We need the running surface for a guide roller in an air clamp's aluminium housing, 3,000 a year.

Measure x forward from the arm shaft and z outward from the clamp's mid-plane. The roller is 18 mm in diameter and spans z = 12.4 to 18.4. Its centre travels from x = -32 to 23.4. It presses the strip up against a housing ledge 3.52 mm above the roller's crown.

The housing slot is 3.7 mm high with round ends, 80.7 mm overall from x = -44.9 to 35.9. Its floor is at z = 17.6, and the strip may start at z = 12.6. Behind x = -10 a moving link passes, so keep clear of everything below z = 13.4 there.

The roller presses with 2.6 kN at the front end on every stroke, and with 8.3 kN at worst. Grease is present; some grinding dust may get in.

The load is a line contact, so hardness decides the material. A 9 mm radius on a 5 mm wide flat gives about 1,460 MPa at 2.6 kN and 2,600 MPa at 8.3 kN. Aluminium would be rolled flat; O1 hardened to 60 HRC bears it.

The strip is 77 mm long with square ends, which stay in the straight part of the slot, so the round ends need no matching. It is 3.5 mm thick. That leaves 0.02 mm over the roller when its back lies on the ledge, so track and back are both ground.

At the front, where the force peaks, it has the full 5 mm of width. Behind x = -10 it is cut back to 4 mm to let the link pass, and a slope to x = -4 joins the two widths without a step under the roller. The outline is flat, so it is laser-cut from plate and needs no tool of its own.

CAD program (CadQuery, mm):

```python
"""Track strip. X runs forward from the arm shaft; Z = 0 lies 12.6 out from the clamp's mid-plane, and Y = 0 at half the strip's thickness."""

import cadquery as cq

STRIP_X, STRIP_T, STRIP_W, STRIP_Z = (-43, 34), 3.5, 5, 12.6
STRIP_TAPER = (-10, -4)  # behind it the strip is cut back, so that hand link and rivet pass it with all their side play
LINK_ROOM = 13.6

(rear, front), neck = STRIP_X, LINK_ROOM - STRIP_Z

strip = (
    cq.Workplane("XZ")
    .polyline([(rear, STRIP_W), (rear, neck), (STRIP_TAPER[0], neck), (STRIP_TAPER[1], 0), (front, 0), (front, STRIP_W)])
    .close()
    .extrude(STRIP_T / 2, both=True)
)

result = strip
```
